Where a robot's cable loom enters a hollow joint that turns ±360°, it must be held exactly on the joint's axis, 220 mm above the housing's machined face. A bought clamp grips the 8 mm loom. It sits on a 40 mm hexagon post with an M6 stud, whose foot ends up 46.8 mm from the loom's axis and 14 mm to one side of it. The joint's seal takes a 62 mm circle on the face. A motor 80 mm square, turned by 30°, stands with its centre 87 mm to that same side and 50 mm out. The face can take M4 threads 9 mm deep. Loom and clamp pull with about 5 N as the arm swings. One goes into each robot, 20 a year.

An angle of 3 mm S235 does this with one bend. Laser cutting puts the clamp's hole in the right place, and zinc plating protects the steel. The upright is 30 mm wide and 230 mm high. Its face stands 46.8 mm off the axis, so the post brings the loom onto the axis.

The foot turns outward, away from the seal, and takes two M4 screws 16 mm apart. The strip is set off centre, from 22 mm on the motor's side to 8 mm on the other, which covers the clamp's hole and still clears the motor.

At the bend, 5 N × 220 mm gives 1.1 N m, or 24 MPa in a 30 × 3 section. The tip moves about 1.3 mm, which the loom's slack can take.

The part in OpenSCAD (millimetres):

```openscad
// Elbow loom bracket. z = 0 lies on its seat, and the z axis is J4's.

$fn = 96;
eps = 0.01;

// P-clip
clip_thick = 1;
clip_liner = 1.8;
clip_axis = 14;  // the bundle's axis to the screw

// loom bracket
wall = 3;
x = [-22, 8];
toe = 6;
end = 10;
bundle = 8;
screws = [-15, 1];

clearance_m4 = 4.5;
clearance_m6 = 6.6;

// close beside the J4 motor
post = 40;
height = 220;
row = 66;  // the two screws stand at y = row
leg = post + bundle / 2 + clip_liner + clip_thick;

function arc(centre, radius, from, to, steps = $fn / 4) =
    [for (k = [0:steps])
        let (a = from + (to - from) * k / steps)
        centre + radius * [cos(a), sin(a)]];

// Sheet bent square along x; the inner radius is one thickness.
module folded() {
    bend = [leg + 2 * wall, 2 * wall];
    translate([x[0], 0, 0])
        rotate([90, 0, 90])
            linear_extrude(x[1] - x[0])
                polygon(concat(
                    [[leg, height + end]],
                    arc(bend, 2 * wall, 180, 270),
                    [[row + toe, 0], [row + toe, wall]],
                    arc(bend, wall, 270, 180),
                    [[leg + wall, height + end]]
                ));
}

difference() {
    folded();

    // screws in the seat
    for (sx = screws)
        translate([sx, row, -eps])
            cylinder(d = clearance_m4, h = wall + 2 * eps);

    // the P-clip's screw, with the loom on the z axis
    translate([-clip_axis, leg - eps, height])
        rotate([-90, 0, 0])
            cylinder(d = clearance_m6, h = wall + 2 * eps);
}
```
